Between its screws, the cover of a submerged motor box could bow up off its rubber gasket; these parts, 240,000 a year, hold the two flanges together there, each against about 100 N. Seen in section from the flanges' outer edge, the box's flange is 4.4 mm thick and 8.5 mm deep, and the cover on it is 3.5 mm thick, with a bead along its edge that is 2 mm wide and 1.5 mm high. Two fences on the cover leave 26.4 mm along the edge. They are fitted by hand from the side and stay in pool water for years.

A C-shaped clip pushed on from the side needs no hole near the gasket. Its jaws are 9.4 mm apart, just the height of both flanges and the bead, so it goes on while the cover is pressed down and then stops it from rising.

The upper jaw has a barb that drops 0.8 mm behind the bead, and its tip is sloped to climb over it. The lower jaw reaches 7 mm under the flange, of which the last 1.5 mm is a bevelled lead-in.

The back is 26 mm wide and 2.4 mm thick, which draft thins to 2.1 mm at both ends of its width. A pull of 100 N acts 2.7 mm from its middle, which gives about 14 MPa with the direct pull. Acetal carries that in a plain wall, but if the inner corners where the jaws meet the back were sharp, such a notch could double or treble the stress there, for years. So they have a radius of 0.5 mm, which eases the notch. The back stands 0.5 mm off the flanges' edges, so that the radii clear them; a play of 0.2 mm would save only about 1 MPa in the back and leave no room for them.

Snapping on spreads the jaws by 0.8 mm and strains the back by about 2%, which acetal stands. But that takes about 190 N at the barb, and with its 23 degree slope and friction a push of about 170 N, which is too much for a thumb. So the fixture that holds the cover down has a hand lever that pushes each clip home, and backs the box against that push. With arms of 5 to 1, the hand gives about 35 N. The clip is moulded on its side and parted in the middle of its width.

The model, in build123d:

```python
"""Box clip."""

import math
from functools import cache
from build123d import *

PLAY = 0.2  # a side, where mouldings run or slide
BOX_TOP = 190
FLANGE_DEPTH = 4.4
COVER_TOP = 193.5
CLIP_WIDTH = 26


def headings(circles):
    """The direction of the tangent from each circle (u, v, radius) to the next; a negative radius is passed clockwise."""
    pairs = zip(circles, circles[1:] + circles[:1])
    return [math.atan2(b[1] - a[1], b[0] - a[0]) + math.asin((a[2] - b[2]) / math.dist(a[:2], b[:2])) for a, b in pairs]


def touch(circle, heading):
    return circle[0] + circle[2] * math.sin(heading), circle[1] - circle[2] * math.cos(heading)


def swing(radius, arrives, leaves):
    return (leaves - arrives) % math.tau if radius > 0 else -((arrives - leaves) % math.tau)


def belted(circles):
    """The wire that runs anticlockwise round the circles like a belt."""
    ways, edges = headings(circles), []
    for k, here in enumerate(circles):
        if here[2]:
            turn = swing(here[2], ways[k - 1], ways[k])
            edges.append(Edge.make_three_point_arc(*(touch(here, ways[k - 1] + turn * part) for part in (0, 0.5, 1))))
        edges.append(Edge.make_line(touch(here, ways[k]), touch(circles[(k + 1) % len(circles)], ways[k])))
    return Wire(edges)


def mitred(points, inset):
    """For each corner of an anticlockwise polygon: its place after the inset, its mitre, and whether it is convex."""
    result = []
    for before, here, after in zip(points[-1:] + points, points, points[1:] + points[:1]):
        a, b = (Vector(*here) - Vector(*before)).normalized(), (Vector(*after) - Vector(*here)).normalized()
        mitre = Vector(-a.Y - b.Y, a.X + b.X) / (1 + a.dot(b))
        result.append((Vector(*here) + mitre * inset, mitre, a.cross(b).Z > 0))
    return result


def corners(*points):
    """A polygon through (u, v) or, with a rounded corner, (u, v, radius)."""
    if sum(a[0] * b[1] - a[1] * b[0] for a, b in zip(points, points[1:] + points[:1])) < 0:
        points = points[::-1]

    def outline(inset=0):
        circles = []
        for point, (place, mitre, convex) in zip(points, mitred([p[:2] for p in points], inset)):
            radius = point[2] if len(point) > 2 else 0
            radius = radius and (max(radius - inset, 0.3) if convex else -max(radius + inset, 0.3))
            circles.append((place.X + mitre.X * radius, place.Y + mitre.Y * radius, radius))
        return belted(circles)

    return outline


def stepped(outline, levels, on=Plane.XY):
    """The outline grown through (level, inset) pairs, for drafts and chamfers."""
    return Solid.make_loft([on.offset(level) * outline(inset) for level, inset in levels], ruled=True)


COVER_BEAD = COVER_TOP + 1.5


@cache
def make_box_clip():
    """Pushed over both flanges with a hand lever until its barb drops behind the cover's bead; x runs outward from their edge.

    y is the height above the pool floor on which the robot stands, so the flanges meet at y = 190; z runs along the edge.
    """
    low, high = BOX_TOP - FLANGE_DEPTH, COVER_BEAD
    back = PLAY + 0.3  # far enough out for the radii of the inner corners to clear the flanges' edges
    section = corners((-7, low - 2.2), (back + 2.4, low - 2.6, 2), (back + 2.4, high + 2.4, 2), (-6.5, high + 2), (-6.5, high + 0.6), (-3.2, high - 0.8), (-2.1, high - 0.8), (-2.1, high),
                      (back, high, 0.5), (back, low, 0.5), (-5.5, low), (-7, low - 0.7))
    with BuildPart() as clip:
        add(stepped(section, ((-CLIP_WIDTH / 2, 0.13), (0, 0), (CLIP_WIDTH / 2, 0.13))))
    return clip.part


result = make_box_clip()
```
